Background: a motor at the left foot of a 3D printer's portal turns a lead screw that lifts the beam. The motor hangs from this bracket, which also joins portal and base. Positions: out from the machine's middle, ahead of the screw's axis, up from the floor.

- Motor: 42.3 mm square, axis 158 out, front face 48 up, four M3 threads on a 31 mm square, pilot 22 mm across and 2 high.
- Guide rod: 8 mm, 181 out, its foot 48 up.
- Base: side face 123 out; 4.5 mm holes 5 behind, 15 up, and 21 ahead, 28 up; M4 thread 28 behind, 15 up.
- Portal: rear face 31 ahead; 3.4 mm holes 151 and 189 out, 12 and 36 up; a level slot 4.3 mm high, 168.5 out, 24 up, that can locate it. Its side wall starts 198 out.
- Worst load: 120 N along the screw, with the beam jammed.
- Nothing above 55 up.
- 20,000 a year.

Three faces at right angles have to meet: the motor's, the base's side and the portal's back. A plate with two legs bent down does that in one stamping of 2 mm steel DC01, powder coated.

The thickness follows from the jammed beam. If the inner leg alone carried the plate, 120 N at 34 mm on a 46 mm wide bend gives 133 MPa, below the 140 MPa at which this steel may yield. At 1.5 mm it would be about 240 MPa. The front leg shares the load, so there is more in hand.

The plate has a 23 mm hole for the pilot, four for the motor's screws, and one of 8.2 mm in which the rod's foot stands. The front leg has M3 threads in collars, and a 4 mm peg pushed 1.2 mm out of the sheet by the press, which enters the portal's slot and sets its height at no extra cost. The inner leg reaches back past the plate to the rearmost base screw.

The model, in CadQuery:

```python
"""Left Z motor bracket."""

import math
import cadquery as cq

THICK = 2
M3_CLEAR = 3.4
M4_CLEAR = 4.5
COLLAR_H = {3: 1.3, 4: 1.5}  # a tapped hole in sheet is drawn out so far, by thread
ROD_D = 8
MOTOR_PITCH = 31
PILOT_HOLE = 23
BASE_X = 21
BASE_Y = 123
BASE_LOW = 3
SIDE_HOLES, SIDE_TAPS = [(26, 15), (0, 28)], [(49, 15), (21, 25)]  # how far behind BASE_X, the middle of the base, and height
FACE_X = 31
WINDOW_Y = 143
Z_ROD_Y, SCREW_Y, Z_FACE, Z_BRACKET_Y = 181, 158, 48, 196
FOOT_HOLES = [(y, z) for y in (151, 189) for z in (12, 36)]
PEG, PEG_D, PEG_H = (168.5, 24), 4, 1.2  # a half-shear on each Z motor bracket sets the portal square

near = cq.selectors.NearestToPointSelector


def tapped(part, plane, centres, t, d=3):
    """Tapped holes through a sheet of thickness t from plane, each in a collar that stands beyond the far side."""
    rim = t + math.copysign(COLLAR_H[d], t)
    collars = plane.pushPoints(centres).circle((d + abs(t)) / 2).extrude(rim)
    holes = plane.pushPoints(centres).circle(d / 2).extrude(rim)
    return part.union(collars).cut(holes)


def make_z_foot():
    """The right-hand Z motor bracket: its inner leg stands against the base, its front leg against the portal."""
    top, low, rear, bend = Z_FACE + THICK, BASE_LOW + 2, -21, FACE_X - 3 * THICK
    leg = BASE_Y + THICK

    # motor plate
    plate = (
        cq.Workplane("XY", origin=(0, 0, Z_FACE))
        .polyline([(rear, leg + THICK), (bend, leg + THICK), (bend, WINDOW_Y), (bend + 1.5, WINDOW_Y), (bend + 1.5, Z_BRACKET_Y), (rear, Z_BRACKET_Y)])
        .close()
        .extrude(THICK)
        .edges(near((bend, WINDOW_Y, Z_FACE + THICK / 2))).fillet(1)
        .edges(near((rear, Z_BRACKET_Y, Z_FACE + THICK / 2))).fillet(4)
    )

    # bend between the plate and the inner leg
    mid_x = (rear + bend) / 2
    inner_bend = (
        cq.Workplane("YZ", origin=(rear, 0, 0))
        .polyline([(leg + THICK + 1, top), (BASE_Y, top), (BASE_Y, top - 6), (leg, top - 6), (leg, Z_FACE), (leg + THICK + 1, Z_FACE)])
        .close()
        .extrude(bend - rear)
        .edges(near((mid_x, BASE_Y, top))).fillet(2 * THICK)
        .edges(near((mid_x, leg, Z_FACE))).fillet(THICK)
    )

    # inner leg
    mid_y = BASE_Y + THICK / 2
    inner_leg = (
        cq.Workplane("XZ", origin=(0, BASE_Y, 0))
        .polyline([(rear, top - 6), (-38, 22), (-38, low), (bend + 3, low), (bend + 3, top - 10), (bend, top - 6)])
        .close()
        .extrude(-THICK)
        .edges(near((-38, mid_y, 22))).fillet(3)
        .edges(near((bend + 3, mid_y, top - 10))).fillet(2)
        .edges(near((-38, mid_y, low)) + near((bend + 3, mid_y, low))).fillet(4)
    )

    # front leg and its bend
    mid_y = (WINDOW_Y + Z_BRACKET_Y) / 2
    inside = FACE_X - THICK
    front_leg = (
        cq.Workplane("XZ", origin=(0, WINDOW_Y, 0))
        .polyline([(FACE_X, low), (FACE_X, top), (bend + 1.5, top), (bend + 1.5, Z_FACE), (inside, Z_FACE), (inside, low)])
        .close()
        .extrude(WINDOW_Y - Z_BRACKET_Y)
        .edges(near((FACE_X, mid_y, top))).fillet(2 * THICK)
        .edges(near((inside, mid_y, Z_FACE))).fillet(THICK)
        .edges(near((FACE_X - THICK / 2, WINDOW_Y, low)) + near((FACE_X - THICK / 2, Z_BRACKET_Y, low))).fillet(4)
    )

    foot = plate.union(inner_bend).union(inner_leg).union(front_leg)

    # motor and rod holes
    motor = cq.Workplane("XY", origin=(0, SCREW_Y, Z_FACE))
    foot = foot.cut(motor.circle(PILOT_HOLE / 2).extrude(THICK))
    foot = foot.cut(motor.rarray(MOTOR_PITCH, MOTOR_PITCH, 2, 2).circle(M3_CLEAR / 2).extrude(THICK))
    foot = foot.cut(cq.Workplane("XY", origin=(0, Z_ROD_Y, Z_FACE)).circle((ROD_D + 0.2) / 2).extrude(THICK))

    # front leg: tapped holes and peg
    foot = tapped(foot, cq.Workplane("YZ", origin=(FACE_X, 0, 0)), FOOT_HOLES, -THICK)
    foot = foot.union(cq.Workplane("YZ", origin=(FACE_X, 0, 0)).moveTo(*PEG).circle(PEG_D / 2).extrude(PEG_H))
    foot = foot.cut(cq.Workplane("YZ", origin=(inside, 0, 0)).moveTo(*PEG).circle(PEG_D / 2).extrude(PEG_H))

    # inner leg: clearance hole and tapped holes
    side = cq.Workplane("XZ", origin=(0, BASE_Y, 0))
    foot = foot.cut(side.pushPoints([(BASE_X - u, z) for u, z in SIDE_TAPS[:1]]).circle(M4_CLEAR / 2).extrude(-THICK))
    return tapped(foot, side, [(BASE_X - u, z) for u, z in SIDE_HOLES], -THICK, 4)


part = make_z_foot()

result = part.mirror("XZ")
```
